The lid of a tube centrifuge has a painted steel plate on its underside, directly over the tubes. A tube that isn't pushed home can meet it as the lid shuts. This part gives the tube a soft face to meet. All sizes are from the rotor's axis.

- The plate is flat, with a sight hole 48 mm across that must stay open.
- A ring-shaped lid seal starts at 143 mm across.
- Seated tubes end at radii from 28 to 47 mm. The tallest stands 3.6 mm below the plate and must not be touched.
- The pad hangs upside down and must not drop.
- Splashes are wiped off with 70% ethanol.
- One per machine, 4,000 a year.

Only a soft, flat ring is needed, so I cut it with a steel-rule die from 1 mm EPDM sheet. The rubber withstands water and ethanol, and the die is cheap.

The thickness comes from the tallest tube: 3.6 mm of room less 1 mm leaves 2.6 mm, so a seated tube stays free.

The hole is 56 mm across. Its edge lies at 28 mm radius, where the innermost tube edge begins, and 4 mm outside the sight hole, so a slightly shifted pad doesn't show in the view.

The outside is 135 mm across. That covers the tubes' ends with room to spare and stops 4 mm short of the seal.

A self-adhesive back holds the pad over its whole face. There are no screw heads for a tube to strike.

The model, in OpenSCAD:

```openscad
// Lid pad.

$fn = 192;

PAD_D = 135;
PAD_HOLE = 56;
PAD_T = 1;

eps = 0.01;

difference() {
    cylinder(d = PAD_D, h = PAD_T);
    translate([0, 0, -eps])
        cylinder(d = PAD_HOLE, h = PAD_T + 2 * eps);
}
```
